A 250 W suction fan blows damp air out sideways. This chamber quietens the air and turns it down into a pipe.

Datum: the top of a rubber-covered shelf; x and y from the chamber's middle, +y toward the fan.

- Fan spout: 38 mm outside, 34 mm bore, axis along y at x 10 and 44.6 mm up. It ends at y 26, in a grommet for a 41.5 mm hole in a 3 mm wall.
- Outlet pipe: 35 mm bore, upright, at x 14, y 0, flush with the datum.
- Shelf holes for 4.2 mm screws from below: (-51, 0), (20, -43), (20, 43). The screws reach 10.6 mm above the datum.
- Room: x up to 50, y down to -59, height 250 mm.
- No damp air may escape into the electronics bay.
- 300 a year.

Air is quietened by a sudden widening, so the part is a hollow hood over the shelf, 84 × 68 × 130 mm. Inside its foot it measures 78 × 62 mm, or 48 cm², against 9 cm² in the spout. A widening of about five times promises 8 dB at best, to be measured. The shelf's rubber closes the bottom and seals the rim.

ABS stands damp air, and moulding gives hood, ears and screw bosses in one piece. The walls are 3 mm, which also suits the grommet, and lean by 1° so that the hood leaves its core. The hole for the spout faces sideways and needs a slide.

Three ears stand outside the walls, so no screw opens the chamber. Each carries a boss 15 mm high with a pilot hole of 3.2 to 3.5 mm, longer than the 10.6 mm of screw. Rounded top edges ease the moulding.

CAD program (FreeCAD, mm):

```python
"""Silencer."""

import math
import FreeCAD as App
import Part
from FreeCAD import Vector

WALL, DRAFT = 3, 1  # of the injection mouldings
FLOOR_Z = 220
TOWER_TOP = 900
TOWER_MID = (FLOOR_Z + TOWER_TOP) / 2
SHELF_Z = TOWER_MID + 18
FAN_X = -98
FAN_R = 65
FAN_MOUNT_H = 15
DUCT_D = 38
FAN_Z = SHELF_Z + FAN_MOUNT_H
SILENCER_AT, SILENCER, SILENCER_EARS = (-62, -134), (84, 68, 130), [(-51, 0), (20, -43), (20, 43)]
GASKET_T, SPOUT_HOLE = 3, 41.5  # a rubber mat floors the silencer, and a grommet grips the fan's spout: no damp air gets into the bay
SILENCER_Z = SHELF_Z + 0.8 * GASKET_T
Z = Vector(0, 0, 1)


def sin(a):
    return math.sin(math.radians(a))


def cos(a):
    return math.cos(math.radians(a))


def tan(a):
    return math.tan(math.radians(a))


def oblong(w, h, r, x=0, y=0, z=0):
    """A wire round a rectangle with rounded corners."""
    arcs = []
    for k, (i, j) in enumerate(((1, 1), (-1, 1), (-1, -1), (1, -1))):
        c = Vector(x + i * (w / 2 - r), y + j * (h / 2 - r), z)
        arcs.append(Part.Arc(*[c + Vector(r * cos(a), r * sin(a), 0) for a in (90 * k, 90 * k + 45, 90 * k + 90)]))
    edges = []
    for arc, after in zip(arcs, arcs[1:] + arcs[:1]):
        edges += [arc.toShape(), Part.LineSegment(arc.EndPoint, after.StartPoint).toShape()]
    return Part.Wire(edges)


def tapered(d, z0, z1, x=0, y=0, draft=DRAFT):
    """A round peg from z0 up to z1, narrowing toward z1."""
    return Part.makeCone(d / 2, d / 2 - (z1 - z0) * tan(draft), z1 - z0, Vector(x, y, z0), Z)


EXHAUST_AT = (FAN_X + FAN_R - DUCT_D / 2 - SILENCER_AT[0], FAN_Z + 32 - SILENCER_Z)


def hood(inset=0):
    w, d, h = SILENCER
    w, d, h, r = w - 2 * inset, d - 2 * inset, h - inset, 11 - inset
    lean = h * tan(DRAFT)
    body = Part.makeLoft([oblong(w, d, r), oblong(w - 2 * lean, d - 2 * lean, r - lean, z=h)], True, True)
    return body.makeFillet(6 - inset, [e for e in body.Edges if e.CenterOfMass.z > h - 0.01])


ears, screw_holes = [], []
for (x, y), inward in zip(SILENCER_EARS, (0, 90, -90)):
    ear = Part.Face(oblong(28, 14, 6, 7)).extrude(Z * WALL)
    ear.Placement = App.Placement(Vector(x, y, 0), App.Rotation(Z, inward))
    ears += [ear, tapered(8.6, 1, 15, x, y)]
    screw_holes.append(Part.makeCone(1.75 - 15 * tan(0.6), 1.75, 15, Vector(x, y, 0), Z))

silencer = hood().multiFuse(ears).removeSplitter()
for hole in screw_holes:
    silencer = silencer.cut(hole)
silencer = silencer.cut(hood(WALL))
exhaust = Part.makeCylinder(SPOUT_HOLE / 2, SILENCER[1], Vector(EXHAUST_AT[0], 0, EXHAUST_AT[1]), Vector(0, 1, 0))

result = silencer.cut(exhaust).removeSplitter()
Part.show(result)
```
